In a laser welding head a small motor swings a mirror. Its body stands out from the head and needs a housing. Datum: the head's face, on the motor's axis.

- Motor body: Ø20, 30 mm long. It must be held still once set.
- Head: three M3 threads on Ø29, at 30°, 150° and 270°.
- Outer end: a Ø38 cap, held by the same three screws.
- The motor's plug, Ø7, comes out sideways 6 mm from the face, at −30°.
- A neighbouring cap's rim is 23 mm from the axis.
- The motor warms up in use; spatter and dust outside. The load is only the mirror's reaction.

Make 300 a year.

A thick tube does all of this: it shields the motor, takes heat from it and passes the screws. It is turned from 6061 bar.

The outside is Ø40, 3 mm clear of the neighbouring cap, and the length is 30, level with the motor's end. The bore is Ø20.1, so the motor slides in.

Three 3.4 mm holes run the full length on Ø29, with 2.7 mm of wall inside them and 3.8 outside. One set of long screws then holds cap and housing. A Ø7.5 side hole for the plug lies midway between two screws, and the plug in it sets the motor's angle. An M4 thread at half length, also between two screws, takes a set screw that clamps the motor.

The model, in build123d:

```python
"""Galvo housing."""

import math
from typing import NamedTuple
from build123d import *

CUT = Mode.SUBTRACT
PITCH = {3: 0.5, 4: 0.7, 5: 0.8, 6: 1.0, 8: 1.25, 10: 1.5, 12: 1.75, 16: 2.0}
CLEAR = {3: 3.4, 4: 4.5, 5: 5.5, 6: 6.6, 8: 9, 10: 11, 12: 13.5, 16: 17.5}
HEAD = {3: 5.5, 4: 7, 5: 8.5, 6: 10, 8: 13, 10: 16, 12: 18, 16: 24}  # ISO 4762


def top(x=0, y=0, z=0):
    return Plane((x, y, z), (1, 0, 0), (0, 0, 1))


def left(x=0, y=0, z=0):
    return Plane((x, y, z), (1, 0, 0), (0, 1, 0))


def front(x=0, y=0, z=0):
    return Plane((x, y, z), (0, 1, 0), (1, 0, 0))


def polar(r, angle):
    return r * math.cos(math.radians(angle)), r * math.sin(math.radians(angle))


def ring(circle, count, first=0):
    return [polar(circle / 2, first + 360 * k / count) for k in range(count)]


def disc(d, at=(0, 0)):
    return Face(Wire.make_circle(d / 2, top(*at)))


def outline(points, radius=0):
    """A polygon with rounded corners; a point's third number is its own radius."""
    runs = []
    for k, point in enumerate(points):
        a, b, c = (Vector(*points[(k + i) % len(points)][:2]) for i in (-1, 0, 1))
        r = point[2] if len(point) > 2 else radius
        u, v = (a - b).normalized(), (c - b).normalized()
        half = math.radians(u.get_angle(v)) / 2
        leg = r / math.tan(half)
        runs.append((b + u * leg, b + (u + v).normalized() * (r / math.sin(half) - r), b + v * leg) if r else (b,))
    edges = []
    for run, following in zip(runs, runs[1:] + runs[:1]):
        if len(run) == 3:
            edges.append(Edge.make_three_point_arc(*run))
        if (run[-1] - following[0]).length > 1e-6:
            edges.append(Edge.make_line(run[-1], following[0]))
    return Face(Wire(edges))


class Holes(NamedTuple):
    """Drilled into a face. Tapped holes stand at their major diameter, and the tap drill goes three pitches deeper."""
    face: Plane
    at: list
    d: float
    depth: float
    pitch: float = 0
    head: tuple = ()  # a counterbore's diameter, and how far it reaches above the face
    reamed: bool = False
    broken: bool = False  # the mouth's edge


class Seat(NamedTuple):
    """Milled away above a floor, inside an outline or a diameter. A fit is an H7 bore with a lead-in chamfer."""
    floor: Plane
    shape: Face | float
    height: float
    fit: bool = False

    @property
    def sketch(self):
        return self.shape if isinstance(self.shape, Face) else disc(self.shape)


def tapped(face, at, size, depth, pitch=None):
    return Holes(face, at, size, depth, pitch or PITCH[size])


def clear(face, at, size, depth, sunk=0):
    return Holes(face, at, CLEAR[size], depth, head=(HEAD[size] + (1 if size < 8 else 2), sunk) if sunk else ())


LEAD = 0.5  # lead-in chamfers
EDGE = 0.4  # chamfer on a hole's mouth, where that is broken
BODY_X = (24, 66)
GALVO_D = 40
GALVO_L = 30
CAP_SCREWS = ring(29, 3, 30)
GALVO_BODY = 20
MIRROR_SOCKET_AT = (72, -27)
GALVO_PLUG = 6


def turned(profile, face=Plane.XY, mode=Mode.ADD):
    """Revolves (radius, height) points about the face's normal."""
    revolve(Plane(face.origin, face.x_dir, -face.y_dir) * outline(profile), Axis(face.origin, face.z_dir), mode=mode)


def steps(outside, inside=((0, None),), lead=LEAD):
    """A turned profile from (diameter, height) points; the ends get their lead-in chamfers."""
    z0, z1 = outside[0][1], outside[-1][1]
    out = [(d / 2, z) for d, z in outside]
    out = [(out[0][0] - lead, z0), (out[0][0], z0 + lead), *out[1:-1], (out[-1][0], z1 - lead), (out[-1][0] - lead, z1)] if lead else out
    if not inside[0][0] and inside[0][1] is None:
        return out + [(0, z1), (0, z0)]
    bore = [(d / 2, z) for d, z in inside]
    first = [(bore[0][0] + lead, z0), (bore[0][0], z0 + lead)] if lead and bore[0][0] else bore[:1]
    last = [(bore[-1][0], z1 - lead), (bore[-1][0] + lead, z1)] if lead and bore[-1][0] else bore[-1:]
    return out + (first + bore[1:-1] + last)[::-1]


def machine(*features):
    cutters = []
    for f in features:
        if isinstance(f, Seat) and f.fit:
            wall = [(0, 0), (f.shape / 2, 0), (f.shape / 2, f.height - LEAD), (f.shape / 2 + LEAD, f.height), (0, f.height)]
            cutters.append(f.floor.location * Solid.revolve(Plane.XZ * outline(wall), 360, Axis.Z))
            continue
        if isinstance(f, Seat):
            cutters.append(Solid.extrude(f.floor * f.sketch, f.floor.z_dir * f.height))
            continue
        wall = [(f.head[0] / 2, f.head[1]), (f.head[0] / 2, 0), (f.d / 2, 0)] if f.head else [(f.d / 2, 1)]
        if f.broken:
            wall = [(f.d / 2 + EDGE, 1), (f.d / 2 + EDGE, 0), (f.d / 2, -EDGE)]
        wall += [(f.d / 2, -f.depth)]
        if f.pitch:
            wall += [((f.d - f.pitch) / 2, -f.depth), ((f.d - f.pitch) / 2, -f.depth - 3 * f.pitch)]
        drill = Solid.revolve(Plane.XZ * outline([(0, wall[0][1]), *wall, (0, wall[-1][1])]), 360, Axis.Z)
        cutters += [f.face.location * Pos(*at) * drill for at in f.at]
    add(cutters, mode=CUT)


GALVO_PROFILE = steps([(GALVO_D, 0), (GALVO_D, GALVO_L)], [(GALVO_BODY + 0.1, 0), (GALVO_BODY + 0.1, GALVO_L)])
GALVO_SOCKET = tapped(Plane(Rot(0, 0, -30) * front(GALVO_BODY / 2, 0, MIRROR_SOCKET_AT[0] - BODY_X[1]).location), [(0, 0)], GALVO_PLUG, 5, 0.5)  # its plug also clocks it in the housing
GALVO_HOLES = [clear(top(z=GALVO_L), CAP_SCREWS, 3, GALVO_L), Holes(GALVO_SOCKET.face.offset((GALVO_D - GALVO_BODY) / 2), [(0, 0)], 7.5, 12), tapped(left(0, GALVO_D / 2, GALVO_L / 2), [(0, 0)], 4, 11)]

with BuildPart() as part:
    turned(GALVO_PROFILE)
    machine(*GALVO_HOLES)

result = part.part
```
